- Lines the pivot of a folding propeller blade. The blade's root, in glass-filled nylon, is moulded round it.
- Pivot pin: 8 mm, anodised aluminium, on the datum axis.
- Blade root: 9 mm thick and 27 mm wide, centred on the pin.
- Above and below, PTFE washers of 16 mm with 8.2 mm holes rub on the root.
- Load: the blade pulls straight outward with 2.3 kN at full speed.
- Motion: up to 97° each way by hand when folding, and small swings in flight. Nobody will grease it.
- Dust and spray get in.
- Number: 3,600 a year.

Nylon alone would creep under a steady pull on an 8 mm pin. A metal bush spreads it: 15 mm outside and 9 mm long, it presses on the plastic with 2,300 / (15 × 9) = 17 MPa. That still leaves 6 mm of nylon on each side of a 27 mm root.

On the pin the lead-ins leave 8 mm of bore, so the pressure is 2,300 / (8 × 8) = 36 MPa. The blade hardly turns under that load, and brass runs dry on anodised aluminium. C360 also cuts fast, which counts at 3,600 a year.

The bore is 8.1 mm, for free folding with a little dust in it. Both ends have a 0.5 mm lead-in for the pin; the far one needs a second chucking. A groove round the middle, 1 mm wide and 0.4 mm deep, fills with nylon and keeps the bush from creeping out endways. The ends are flush with the root, so the washers lie flat.

CAD program (build123d, mm):

```python
"""Blade bush."""

from build123d import *

ROOT_T = 9
EYE_D, EYE_BORE, EYE_GROOVE_D, EYE_GROOVE_W, EYE_LEAD_IN = 15, 8.1, 14.2, 1, 0.5  # the bush's own sizes; it fills the eye of the blade's root


def outline(corners, plane=Plane.XY):
    """A face through corners (u, v) or (u, v, radius)."""
    with BuildSketch(plane) as sketch:
        Polygon(*[c[:2] for c in corners], align=None)
        for corner in corners:
            if len(corner) > 2:
                fillet(sketch.vertices().sort_by_distance((*corner[:2], 0))[0], corner[2])
    return sketch.sketch


def section(*corners):
    """The half section (radius, z) of a round piece."""
    return outline(corners, Plane.XZ)


EYE_INSIDE = [(EYE_BORE / 2 + EYE_LEAD_IN, ROOT_T / 2), (EYE_BORE / 2, ROOT_T / 2 - EYE_LEAD_IN), (EYE_BORE / 2, EYE_LEAD_IN - ROOT_T / 2), (EYE_BORE / 2 + EYE_LEAD_IN, -ROOT_T / 2)]


def eye_section(inside):
    half = [(EYE_D / 2, ROOT_T / 2), (EYE_D / 2, EYE_GROOVE_W / 2), (EYE_GROOVE_D / 2, EYE_GROOVE_W / 2)]
    return section(*half, *[(r, -z) for r, z in half[::-1]], *inside[::-1])


with BuildPart() as bush:
    revolve(eye_section(EYE_INSIDE), Axis.Z)

result = bush.part
```
